In each pod of a toy quadcopter, this part holds a motor and a geared rotor shaft in line. The datum is the rotor's axis at the shell's seam.

- Motor: 7 mm across, axis 10.8 mm inboard, front face 5.6 below the seam. It goes in from above with a 3.5 mm pinion fitted.
- Two bushes, 4 mm across and 2 long, with outer faces 4.55 below and 7.5 above.
- Three 1.4 mm screws stand 12.6 mm from the axis: one outboard, one on each side. Upper bosses end at the seam. Lower seats, 1.0 to 1.8 below it, are slots 3.3 × 3.6 mm that point at the axis.
- The main gear's teeth rise to 6.65 below the seam.
- Gear centres within 0.1 mm.
- Two-bladed propeller: lift 0.5 N, torque 9 mN m, up to 5,000 rpm (83 Hz), without resonance.
- 400,000 a year.

The gear centres matter most, so the bearing tube and the motor's socket are one acetal moulding, and one mould fixes the 10.8 mm between them.

Three spokes, 2.4 mm wide and 0.9 thick, run to the screws. Each ends in a 3.2 mm spigot with a lead-in. The seats' slots let the part shrink and still centre it.

Flat spokes alone would be soft, so each has an upright rib above and a 3.8 mm keel below, both 1.0 mm thick. The keels stay 2.85 mm above the main gear's teeth. The outboard spoke alone resists nodding along the arm, and the side spokes bear its counterforce.

Two blades shake the shaft twice a turn, at 167 Hz at top speed, so rocking must lie at 200 Hz or more, a fifth above that. With 0.8 mm ribs and a keel on the outboard spoke only, I estimate it at about 170 Hz, which can resonate; 200 Hz takes (200/170)² = 1.4 times the stiffness. Reckoned as acetal beams of 2.7 GPa, hinged at their screws, those thinner spokes would let the tube nod by 0.27 rad per N m, and the present ones by 0.17. The steel shaft adds about 0.04 to either. That makes 0.31/0.21 = 1.48 times the stiffness, and rocking at 170 × √1.48 = 207 Hz. This is an estimate and needs a test.

The tube's ends hold the bushes 0.04 mm tight. The socket is 7.1 mm at its foot, with six crush ribs that grip the motor by 0.1 mm and take its torque. A 4.4 mm hole in the floor passes the pinion.

CAD program (CadQuery, mm):

```python
"""Carrier. Bearing tube and motor socket on three ribbed spokes, one along the arm and two across it, whose eyes the shell screws clamp.

Its origin is on the rotor's axis at the seam."""

import math
import cadquery as cq

ROTOR_SPACING = 160
ROTOR_S = ROTOR_SPACING / math.sqrt(2)
SEAM_Z = 77
WALL = 0.9
DRAFT = 1
CLEAR_D = 1.6
BOSS_D, SOCKET_BOSS_D = 3.2, 4.9
EYE_R = 12.6  # three screws stand at this radius round the rotor's axis, and clamp the carrier
TIP_SCREW = (ROTOR_S + EYE_R, 0)
POD_SCREW = (ROTOR_S, EYE_R)
SPIGOT_Z = 75.2
BOSS_TOP_Z = 76
FIT = 0.1
LEAD_IN = 0.3
MODULE = 0.3
PINION_TEETH = 9
GEAR_TEETH = 63
CENTRES = MODULE * (PINION_TEETH + GEAR_TEETH) / 2
GEAR_Z = 68.3
GEAR_HUB_H = 3.9
MOTOR_D = 7
MOTOR_Z = 71.4
BUSH_D = 4
BUSH_L = 2
END_PLAY = 0.25
SLEEVE_Z = 84.5
TUBE_D, TUBE_BORE, TUBE_Z = 5.7, 3.2, GEAR_Z + GEAR_HUB_H + END_PLAY
SOCKET_D, SOCKET_Z, SOCKET_TOP_Z, SOCKET_HOLE_D, SPOKE_W, GUSSET_T, GUSSET_H, KEEL_H = 8.7, 70.6, 80, 4.4, 2.4, 1, 2.6, 3.8
CRUSH_RIBS, CRUSH_RIB_D, CRUSH, PRESS = 6, 0.8, 0.1, 0.04
SIDES = (1, -1)


def tan(degrees):
    return math.tan(math.radians(degrees))


def both(s, t):
    """A place on each side of the arm's axis."""
    return [(s, side * t) for side in SIDES]


def post(x, y, z0, z1, d, draft=DRAFT):
    """A round post or hole of diameter d at z0, which widens toward z1 by its draft."""
    start, way = cq.Vector(x, y, z0), cq.Vector(0, 0, z1 - z0)
    high = abs(z1 - z0)
    if draft:
        solid = cq.Solid.makeCone(d / 2, d / 2 + high * tan(draft), high, start, way)
    else:
        solid = cq.Solid.makeCylinder(d / 2, high, start, way)
    return cq.Workplane(obj=solid)


def spigot(x, y, z0, z1, d):
    """A locating post that hangs from z0 down to z1, with a lead-in at its end."""
    return post(x, y, z0, z1 + LEAD_IN, d, 0).union(post(x, y, z1 + LEAD_IN, z1, d, -45))


def slot(x, y, angle, length, width, z0, z1):
    """A round-ended bar from z0 to z1 whose first end is centred on x, y."""
    return (
        cq.Workplane(origin=(x, y, z0))
        .transformed(rotate=(0, 0, angle))
        .center((length - width) / 2, 0)
        .slot2D(length, width)
        .extrude(z1 - z0)
    )


POD_SCREWS = [TIP_SCREW, *both(*POD_SCREW)]
CARRIER_EYES = [(s - ROTOR_S, t) for s, t in POD_SCREWS]

deck, motor_x = BOSS_TOP_Z + FIT - SEAM_Z, -CENTRES
tube_low, tube_top, socket_low, socket_top = (z - SEAM_Z for z in (TUBE_Z, SLEEVE_Z, SOCKET_Z, SOCKET_TOP_Z))

carrier = slot(motor_x, 0, 0, CENTRES + SPOKE_W, SPOKE_W, deck, 0)
for end in (tube_low, tube_top):
    carrier = carrier.union(post(0, 0, end, 0, TUBE_D + 2 * (tube_top - abs(end)) * tan(DRAFT / 2), DRAFT / 2))
for end in (socket_low, socket_top):
    carrier = carrier.union(post(motor_x, 0, end, 0, SOCKET_D + 2 * (-socket_low - abs(end)) * tan(DRAFT / 2), DRAFT / 2))
carrier = carrier.union(cq.Workplane(origin=(motor_x / 2, 0, 0)).box(CENTRES, WALL, 2 * GUSSET_H))

keel_end, rib_end = EYE_R - SOCKET_BOSS_D / 2 - 3 * FIT, EYE_R - BOSS_D / 2 - 3 * FIT
for x, y in CARRIER_EYES:
    angle = math.degrees(math.atan2(y, x))
    # A rib above and a keel below. The rotor then rocks at an estimated 207 Hz, clear of the 167 Hz at which its two blades shake it at top speed
    rib = (
        cq.Workplane("XZ")
        .polyline([
            (0, -KEEL_H), (TUBE_D / 2, -KEEL_H), (keel_end, -KEEL_H / 3), (keel_end, 0),
            (rib_end, 0), (rib_end, GUSSET_H / 2), (TUBE_D / 2, GUSSET_H), (0, GUSSET_H),
        ])
        .close()
        .extrude(GUSSET_T / 2, both=True)
        .rotate((0, 0, 0), (0, 0, 1), angle)
    )
    carrier = (
        carrier
        .union(slot(0, 0, angle, EYE_R + SPOKE_W, SPOKE_W, deck, 0))
        .union(spigot(x, y, 0, SPIGOT_Z - SEAM_Z, BOSS_D))
        .union(rib)
    )

holes = [post(x, y, -3, 0, CLEAR_D, 0) for x, y in CARRIER_EYES]
holes += [post(0, 0, end, 0, TUBE_BORE - 2 * (abs(end) - 4) * tan(-DRAFT / 2), -DRAFT / 2) for end in (tube_low, tube_top)]
seat_z, mouth_z = MOTOR_Z - SEAM_Z, socket_top - 1
holes += [post(motor_x, 0, socket_low, 0, SOCKET_HOLE_D, 0), post(motor_x, 0, seat_z, socket_top, MOTOR_D + FIT, DRAFT / 2)]
for end, way in ((tube_low, 1), (tube_top, -1)):
    holes += [post(0, 0, end, end + way * BUSH_L, BUSH_D - PRESS, 0), post(0, 0, end + way * 0.4, end, BUSH_D - PRESS, 20)]
for hole in holes:
    carrier = carrier.cut(hole)

# Crush ribs centre the motor and take its torque
crush_rib = post(0, 0, seat_z, mouth_z, CRUSH_RIB_D, 0).union(post(0, 0, mouth_z, socket_top, CRUSH_RIB_D, -15)).val()
crush_ribs = (
    cq.Workplane(origin=(motor_x, 0, 0))
    .polarArray((MOTOR_D - CRUSH + CRUSH_RIB_D) / 2, 0, 360, CRUSH_RIBS)
    .eachpoint(lambda place: crush_rib.moved(place), useLocalCoordinates=True)
)
result = carrier.union(crush_ribs)
```
